A hollow motor drives a hollow reducer in a robot's wrist, each on its own bearings, and we need the piece that carries torque between them. Both shafts measure 25 mm outside and 19 mm inside. Each ends in two hardened steel dogs on a diameter, 5.97 mm wide and 5 mm high, and the two pairs stand square to each other in the same 5.5 mm of length. The reducer's fixed end face, with a shaft seal of 32 mm in it, is flush with the shoulder at the foot of the reducer's dogs. The axes may be up to 0.12 mm apart. Torque peaks at 1.5 N·m and speed at 3,000 rpm. A cable tube of 18 mm, which doesn't spin with the shafts, runs through the middle. There is room up to 52 mm across. No oil reaches the place, only the paste put in at assembly, and the motor must plug in blind. Production is 300 sets a year.

Two shafts on separate bearings with some offset call for an Oldham coupling. Since both pairs of dogs share the same length, its floating piece can be one flat ring with crossed slots, 5 mm thick, with 0.5 mm of end float.

Phosphor bronze runs well on hardened steel with only paste. The load is light: 1.5 N·m on two dogs at 10.6 mm radius is 71 N each, on about 10 mm² of flank, or 7 MPa.

The slots are 6 mm wide, 0.03 mm more than the dogs, and 28 mm long, with 1.6 mm corner radii. Along the slot, a dog's outer corner lies 12.1 mm from the axis and the slot's radius begins at 12.4 mm. That leaves just over 0.25 mm of slip, twice what is asked.

A closed rim of 3 mm round the slots keeps the paste in and makes the ring 34 mm across. The slot edges are chamfered 0.5 mm so the dogs find their way in. The ring is turned with a 19 mm bore, and all slots are milled in one set-up, so they are square.

At the reducer's end of its float, a ring with plain flat faces would reach past the 25 mm shaft and rub on the fixed seal and end face, with no gap at all. So both faces are turned back by 0.5 mm outside a diameter of 24 mm. The land inside that stays on the shaft even when the ring runs 0.12 mm off its axis, and the rim, now 4 mm thick, keeps 0.5 mm from the seal. The cut goes only as deep as the slots' chamfer, so the dogs keep their full flanks. It leaves the chamfer on the land alone, which still leads them in.

CAD program (CadQuery, mm):

```python
"""J5 coupling ring."""

import cadquery as cq

LEAD = 0.5  # lead-in chamfer

stator_d = 52
bore = 19
bearing = (25, 37, 7)  # bore, outside, width

DRIVE_DOG = (6, 5)  # width and height
SLOT_REACH, SLOT_CORNER, COUPLING_RIM = 1.5, 1.6, 3  # a slot reaches so far beyond the shaft
LAND_SETBACK, FACE_RELIEF = 0.5, 0.5  # the ring's lands end so far inside the shaft's edge; outside them its faces are turned back, clear of the reducer's fixed seal

wide, thick = DRIVE_DOG
outside = bearing[0] + 2 * (SLOT_REACH + COUPLING_RIM)
slot_length = bearing[0] + 2 * SLOT_REACH

coupling = (
    cq.Workplane("XY")
    .circle(outside / 2)
    .extrude(thick)
    .faces("|Z")
    .edges()
    .chamfer(0.3 + FACE_RELIEF)  # 0.3 is left on the relieved rim
)

slot = (
    cq.Workplane("XY")
    .box(slot_length, wide, thick, centered=(True, True, False))
    .edges("|Z")
    .fillet(SLOT_CORNER)
)
coupling = coupling.cut(slot.union(slot.rotate((0, 0, 0), (0, 0, 1), 90)))

reach = slot_length / 2 + 1
coupling = (
    coupling.faces("|Z")
    .edges(cq.selectors.BoxSelector((-reach, -reach, -1), (reach, reach, thick + 1), boundingbox=True))
    .chamfer(LEAD)
)

for low, high in ((-1, FACE_RELIEF), (thick - FACE_RELIEF, thick + 1)):
    relief = (
        cq.Workplane("XY", origin=(0, 0, low))
        .circle(stator_d / 2)
        .circle(bearing[0] / 2 - LAND_SETBACK)
        .extrude(high - low)
    )
    coupling = coupling.cut(relief)

coupling = coupling.cut(cq.Workplane("XY").circle(bore / 2).extrude(thick))

result = coupling
```
